Job: a small flag that lets a teacher pick out a desk robot across the room, from either side.

It goes on top of an upright polycarbonate mast, 2 mm across, whose top end is 197.5 mm above the floor. The mast is free over its last 111.5 mm and gets brushed aside by sleeves, so keep the flag below 3 g. From the mast it may reach 25 mm to the rear, to stay within the wheels, and its top must stay below 235 mm above the floor. Children touch it. It is used indoors, and 200 are needed a year.

A stiff flag is always spread, so it is a printed PLA plate, 18 x 22 mm and 4 mm thick, with a swallowtail 5 mm deep. About 1.2 cm³ at 1.24 g/cm³ makes 1.5 g, half the limit.

The thickness comes from the mast: a 2.1 mm socket leaves 0.95 mm of wall on each face. The socket is 5 mm deep, for glue, and stands 2.5 mm from the front edge. The flag's top then ends 214.5 mm above the floor.

A chequered pattern is sunk 0.5 mm in both faces, so it reads from either side without paint. The first sunk square above the socket starts beyond its end, so the wall there is not thinned.

It is printed flat in fine layers. The socket then lies on its side and comes out rough, so it is drilled to size.

The model, in FreeCAD:

```python
"""Flag. Origin: mouth of the socket; x along the fly, y up the mast."""

import FreeCAD as App
import Part
from FreeCAD import Vector

MOUTH = 0.3
FLAG_H = 22
FLAG_L = 18
FLAG_T = 4
FLAG_NOTCH = 5
FLAG_HOIST = 2.5
CHECK_W, CHECK_H, CHECK_BORDER, CHECK_DEPTH = 3.6, 5, 1, 0.5
CHECK_COLUMNS, CHECK_ROWS, CHECK_LAP = 5, 4, 0.3  # the sunk squares run together at their corners
FLAG_SOCKET, FLAG_BORE = 5, 2.1  # it ends below the first sunk square over it


def led_in_hole(d, depth):
    """The room of a hole with a chamfered mouth, from z = 0 along +z."""
    hole = Part.makeCylinder(d / 2, depth)
    return hole.fuse(Part.makeCone(d / 2 + MOUTH, d / 2, MOUTH)).removeSplitter()


fly = FLAG_L - FLAG_HOIST
points = [(-FLAG_HOIST, 0), (fly, 0), (fly - FLAG_NOTCH, FLAG_H / 2), (fly, FLAG_H), (-FLAG_HOIST, FLAG_H)]
outline = Part.makePolygon([Vector(x, y, -FLAG_T / 2) for x, y in points + points[:1]])
flag = Part.Face(outline).extrude(Vector(0, 0, FLAG_T))

# sunk alike in both faces
corner = Vector(CHECK_BORDER - FLAG_HOIST - CHECK_LAP / 2, CHECK_BORDER - CHECK_LAP / 2, 0)
squares = [
    Part.makeBox(CHECK_W + CHECK_LAP, CHECK_H + CHECK_LAP, CHECK_DEPTH, corner + Vector(column * CHECK_W, row * CHECK_H, 0))
    for column in range(CHECK_COLUMNS)
    for row in range(CHECK_ROWS)
    if (column + row) % 2
]
# a border on three sides; the squares run out at the swallowtail
border = Part.makeBox(FLAG_L, FLAG_H - 2 * CHECK_BORDER, CHECK_DEPTH, Vector(CHECK_BORDER - FLAG_HOIST, CHECK_BORDER, 0))
checks = squares[0].multiFuse(squares[1:]).common(border).removeSplitter()
for z in (FLAG_T / 2 - CHECK_DEPTH, -FLAG_T / 2):
    flag = flag.cut(checks.translated(Vector(0, 0, z)))

socket = led_in_hole(FLAG_BORE, FLAG_SOCKET).rotated(Vector(0, 0, 0), Vector(1, 0, 0), -90)
flag = flag.cut(socket).removeSplitter()

result = flag
Part.show(result)
```
